In an 80 A, 230 V changeover switch, this part leads current from a cable terminal to a sliding bridge. The air is at 40 °C, and the current density may be 3.5 A/mm² at most. The switch has eight, so 40,000 a year.

Datum: x 0 is the pole's middle, y 0 the bridge's middle; sizes in mm.

- Bridge: two blades, 7 wide, slide in from +x and grip both faces. Their facing sides start 2.4 apart, and each presses with 31 N once lifted by 0.3. Their leading edge moves from x 3 to −7.5. They end at y 19 on that edge and 23.5 on the other.
- The open gap must be 5.5.
- Housing slots: 8.2 wide at x −6.5, y 35 to 37; 11.8 wide at x 0, y 53 to 55.
- Terminal cage: 13.8 wide inside, x 0, y 55 to 69.
- Some contacts also take an M3 ring lug near x −4.5, y 46.5.

Two blades must climb onto this contact at speed, and 80 A must leave it cool. I stamp it from 3 mm copper and plate it with 10 µm of silver, which keeps the sliding faces conductive.

The 3 mm thickness spreads the blades from 2.4 mm, so each lifts by 0.3 mm and presses with its 31 N. The tongue is 8 mm wide, with its edge at x −2.5, which gives the 5.5 mm gap. That edge is chamfered 1 × 0.6 mm on both faces, deeper than the lift, so the blades ride up instead of butting. The chamfer ends at y 25, just past the blades' longest edge. It leaves 8 × 3 − 0.6 = 23.4 mm², and 80 / 23.4 = 3.4 A/mm².

A 45° crank between the two slots brings the tongue over to the terminal's middle, where the pad is 11.6 mm wide. The M3 thread sits in this broad crank, so the hole does not make a new narrowest section.

The part in CadQuery (millimetres):

```python
"""Fixed contact. X = 0 is the pole's middle, Y = 0 the bridge's. Its crank lies between the housing's two slots, and its tongue's edge is the arc's runner."""

import cadquery as cq

SIDES = (-1, 1)
SHELL_WALL = 2
OPEN_X = 6.5
CONTACT_THICK = 3
TONGUE_WIDTH = 8
TONGUE_Y = 11
PAD_WIDTH = 11.6
TONGUE_CHAMFER, TONGUE_CHAMFER_Y = (1, 0.6), 25  # width and depth, on both faces; and its end
BAFFLE_Y = (35, 37)
CAGE_Y = 62
CAGE_INSIDE = (13.8, 17.5)
CAGE_LENGTH = 14
CAGE_THICK = 2
CAGE_POCKET = (CAGE_INSIDE[0] + 2 * CAGE_THICK + 0.3, CAGE_LENGTH + 0.3)
TAP_Y = 46.5
TAP_SCREW = (3, 5)


def around(middle, size):
    return middle - size / 2, middle + size / 2


TONGUE_X = around(-OPEN_X, TONGUE_WIDTH)
CAGE_WALL_Y = around(CAGE_Y - CAGE_POCKET[1] / 2 - SHELL_WALL / 2, SHELL_WALL)
LEAD_X = 2 - OPEN_X

pad, shoulder, end = PAD_WIDTH / 2, BAFFLE_Y[1] + 0.4, CAGE_Y + CAGE_LENGTH / 2
neck = CAGE_WALL_Y[0] - 0.4
outline = [
    (TONGUE_X[0], TONGUE_Y),
    (TONGUE_X[1], TONGUE_Y),
    (TONGUE_X[1], shoulder),
    (pad, shoulder + pad - TONGUE_X[1]),
    (pad, end),
    (-pad, end),
    (-pad, neck),
    (TONGUE_X[0], neck + pad + TONGUE_X[0]),
]
contact = (
    cq.Workplane("XY")
    .polyline(outline)
    .close()
    .extrude(CONTACT_THICK / 2, both=True)
    .edges("|Z")
    .fillet(CONTACT_THICK / 2)
)
contact = contact.cut(
    cq.Workplane("XY")
    .center(LEAD_X, TAP_Y)
    .circle(TAP_SCREW[0] / 2)
    .extrude(CONTACT_THICK, both=True)
)

# Lead-in for the blades
for side in SIDES:
    edge, face = TONGUE_X[1], side * CONTACT_THICK / 2
    contact = contact.cut(
        cq.Workplane("XZ", origin=(0, TONGUE_CHAMFER_Y, 0))
        .polyline([(edge, face), (edge - TONGUE_CHAMFER[0], face), (edge, face - side * TONGUE_CHAMFER[1])])
        .close()
        .extrude(TONGUE_CHAMFER_Y)
    )

result = contact
```
